The cap closes the top of a fuse holder, clamps the fuse link and forms the holder's upper contact. Datum: the top of the holder's threaded neck.

- Neck: M22 × 1.5, threaded for 15 mm; a 33 mm shoulder lies 18 mm below the datum.
- The link's button, 19 mm in diameter and 2.5 mm thick, lies on the neck and must be clamped hard.
- Above is a sprung arm with a conical recess: 22.4 mm wide at the mouth, 15 mm at the ceiling, 3.7 mm deep. The ceiling is 15.5 mm above the datum.
- The arm presses down with 90 N. A sideways pull on the holder must lift it and free the cap.
- It carries 100 A continuously.
- Crews change the link on the ground with a spanner.
- It works outdoors for 30 years, unlubricated.
- Make 100,000 a year.

Turned from C360 brass bar and silvered, the cap is a nut below and a contact above.

Its bore is 12.5 mm deep: 2.5 mm for the button and 10 mm for the neck. The rim then stays 8 mm above the holder's shoulder, so tightening always ends on the button. A 3 mm relief at the bottom of the bore gives the threading tool its run-out. The wall there is (29 − 22.6) / 2 = 3.2 mm.

The nose has a 9.4 mm flat that meets the ceiling of the recess, and a 30° cone. At the recess's mouth the cone is 22.2 mm wide, so the cap sits with about 0.1 mm of play all round. Pulled sideways, the cone rides on the mouth's edge and lifts the arm: 90 × tan 30° = 52 N at first, before friction. The cone is 3.9 mm high, which keeps the wider body below the arm.

Six flats, 25.4 mm across and 5.5 mm high, take a 1 inch spanner.

CAD program (FreeCAD, mm):

```python
"""Cap, upright. Z = 0 is its rim, 10 mm below the top of the holder's neck when the link is clamped."""

import FreeCAD as App
import Part
from FreeCAD import Vector
from math import cos, pi, radians, sin, tan

THREAD_D = 22
RELIEF_L = 3
CAP_D, CAP_H, CAP_AF, CAP_HEX = 29, 25.5, 25.4, (14.5, 20)
CAP_BORE, CAP_RELIEF_D, NOSE_D, NOSE_TOP, NOSE_RAMP = 12.5, 22.6, 23, 9.4, 30
NOSE_H = (NOSE_D - NOSE_TOP) / 2 * tan(radians(NOSE_RAMP))


def rod(diameter, start, end):
    """A cylinder along Z, between two heights."""
    return Part.makeCylinder(diameter / 2, end - start, Vector(0, 0, start))


profile = [(0, 0), (CAP_D / 2 - 0.5, 0), (CAP_D / 2, 0.5), (CAP_D / 2, CAP_HEX[1]), (NOSE_D / 2, CAP_HEX[1]),
           (NOSE_D / 2, CAP_H - NOSE_H), (NOSE_TOP / 2, CAP_H), (0, CAP_H), (0, 0)]
face = Part.Face(Part.makePolygon([Vector(x, 0, z) for x, z in profile]))
part = face.revolve(Vector(0, 0, 0), Vector(0, 0, 1), 360)

corner_r = CAP_AF / 2 / cos(pi / 6)
corners = [Vector(corner_r * cos(i * pi / 3), corner_r * sin(i * pi / 3), CAP_HEX[0]) for i in range(6)]
hexagon = Part.Face(Part.makePolygon(corners + corners[:1])).extrude(Vector(0, 0, CAP_H))
part = part.cut(rod(2 * CAP_D, CAP_HEX[0], CAP_HEX[0] + CAP_H).cut(hexagon))

bore = rod(THREAD_D, 0, CAP_BORE).fuse(rod(CAP_RELIEF_D, CAP_BORE - RELIEF_L, CAP_BORE)).removeSplitter()
result = part.cut(bore).removeSplitter()
Part.show(result)
```
